I need the journal for the tug's suspension pivots. Each swing arm has a boss 54.8 mm long with a flanged bush pressed into each end. The bushes are PTFE-lined bronze, bore 16.00 once pressed in, 16 long, with flanges 24 in diameter and 1 thick; the bore flares to 18 through the flange. One of your pieces enters from each end, and the two meet in the middle.

An M10 bolt runs through both and clamps them between two chassis lugs, nominally 65 mm apart but up to 2 off either way; shim rings 10 x 16 fill what is left. The arm must turn freely by 5 degrees each way, with little end play. Load is up to 800 N across the axis, in a dusty warehouse. Four per vehicle, 40 vehicles a year.

The bolt has to clamp hard while the arm stays free, so the clamped length must be a little more than the boss with its bushes. That is 54.8 + 2 × 1 = 56.8 mm. I make each barrel 28.5 long, so a pair gives 57.0 and leaves 0.2 mm of end play.

A 24 mm flange, 2 thick, matches the bush's flange and takes side thrust. With a flange at both ends a one-piece sleeve couldn't be put in, which is why it is split. Two pieces measure 61 mm, leaving 2 mm of shims at each end of the nominal fork and 1 to 3 over its tolerance.

The barrel is 15.96 for 0.04 mm of play, and the bore 10.2 for the bolt. Even with 800 N on one bush the pressure is only 800 / (16 × 16) = 3.1 MPa. Dust is the worse enemy, so it is turned from C45, which can be hardened. A small cone under the flange sits in the bush's flare.

The part in CadQuery (millimetres):

```python
"""Pivot sleeve."""

import cadquery as cq

PIVOT_D = 16
PIVOT_BOLT_D = 10
SLEEVE_L = 28.5
SLEEVE_FLANGE = 2


def turned(profile):
    """Revolves corners (diameter, z) about z."""
    return cq.Workplane("XZ").polyline([(d / 2, z) for d, z in profile]).close().revolve(360, (0, 0), (0, 1))


SLEEVE_D, SLEEVE_BORE = PIVOT_D - 0.04, PIVOT_BOLT_D + 0.2


def make_pivot_sleeve():
    top, flange = SLEEVE_L + SLEEVE_FLANGE, 24
    # two meet in each boss; the bolt clamps them and their shims between the lugs, and their flanges leave the boss 0.2 of end play
    return turned([
        (SLEEVE_BORE, 0),
        (SLEEVE_D - 0.8, 0),
        (SLEEVE_D, 0.4),
        (SLEEVE_D, SLEEVE_L - 0.5),
        (SLEEVE_D + 1, SLEEVE_L),
        (flange, SLEEVE_L),
        (flange, top - 1),
        (flange - 2, top),
        (SLEEVE_BORE, top),
    ])


result = make_pivot_sleeve()
```
